An aluminium slider carries two T-shaped, hard-anodised rails on ball bearings. A cap closes each end: 6,000 a year. Origin midway between the rails, on their underside; y across, z up, in mm.
- Slider's end face: 54 wide, z −9.5 to 10.3, lower corners cut off by 4. Holes 3 across, 8 deep, at y ±23.5, z −5; M3 thread, 7 deep, at y 0, z −4.5.
- Rails pass through at y ±13: flange 20 x 3.5 from z 0, stem 8 wide up to z 11. In normal use they must not touch the cap.
- A hard push on the screen tips a rail off its bearings. The cap must catch the flange's underside within 0.2, with about 10 N.
- It keeps in a sprung shoe that lies under each rail, from z −3.2 to 0.
- Its outer face is a travel stop for 10 N, so nothing may stand proud.
- Up to 10 thick.

Normally the rails only pass through this cap, but under a hard push one lands on it and may still be sliding. Acetal slides well on anodised aluminium and is stiff enough for 10 N. At 6,000 a year I mould it.

The cap repeats the slider's outline, 3 mm thick. Its openings leave 0.15 mm under each flange, so a tipping rail is caught early. On the faces where the bearings run, the gap is 0.3 mm, and there the bearings do the guiding. Below the flange the opening ends at z −0.15, so the cap covers the end of the shoe's bed and the shoe can't slide out.

Two 3.1 mm pegs press into the 3 mm holes. They set the openings true to the rails and hold the cap while its screw goes in. The M3 screw is countersunk, with its head 0.2 mm below the outer face, so the stop is flat.

The model, in CadQuery:

```python
"""Slider cap. The acetal ends of the slider: they stop it, and back the shoes under a hard push.

Drawn lying down: x here is the slider's y (across), y is its z (up), and z points outward from its end face at z = 0.
"""

import cadquery as cq

PLAY = 0.3
RIM_UNDER = 11
RAIL_W = 20
RAIL_FLANGE = 3.5
RAIL_STEM = 8
RAIL_H = RIM_UNDER
LOWER_Y = 11
UPPER_Y = -15
SLIDER_W = 54
SLIDER_LOW = -9.5
SLIDER_TOP = 10.3
CAP_T = 3
TRACKS = [(LOWER_Y - UPPER_Y) / 2 * side for side in (-1, 1)]
PEGS, PEG_D, PEG_L, CAP_SCREW = [(-23.5, -5), (23.5, -5)], 3, 6, (0, -4.5)


def rail(play, more):
    """With that play all round, and more on the milled faces that the rollers run on."""
    x, stem, top = RAIL_W / 2 + play, RAIL_STEM / 2 + play + more, RAIL_FLANGE + play + more
    return (
        cq.Workplane("XY")
        .polyline([(-x, -play), (x, -play), (x, top), (stem, top), (stem, RAIL_H), (-stem, RAIL_H), (-stem, top), (-x, top)])
        .close()
        .extrude(CAP_T)
        .edges("|Z")
        .fillet(0.4)
    )


cap = (
    cq.Workplane("XY", origin=(0, (SLIDER_LOW + SLIDER_TOP) / 2, 0))
    .rect(SLIDER_W, SLIDER_TOP - SLIDER_LOW)
    .extrude(CAP_T)
    .edges("|Z")
    .edges("<Y")
    .chamfer(4)
    .edges("|Z")
    .fillet(1)
)
for y in TRACKS:
    cap = cap.cut(rail(PLAY / 2, PLAY / 2).translate((y, 0, 0)))

pegs = cq.Workplane("XY").pushPoints(PEGS).circle((PEG_D + 0.1) / 2).extrude(-PEG_L)
cap = cap.union(pegs).faces("<Z").edges().chamfer(0.5)

cap = (
    cap.faces(">Z")
    .workplane(origin=(0, 0, CAP_T))
    .pushPoints([CAP_SCREW])
    .cskHole(2 * 1.7, 2 * 3.55, 90)  # the head lies 0.2 under the face, which is a stop
)

result = cap
```
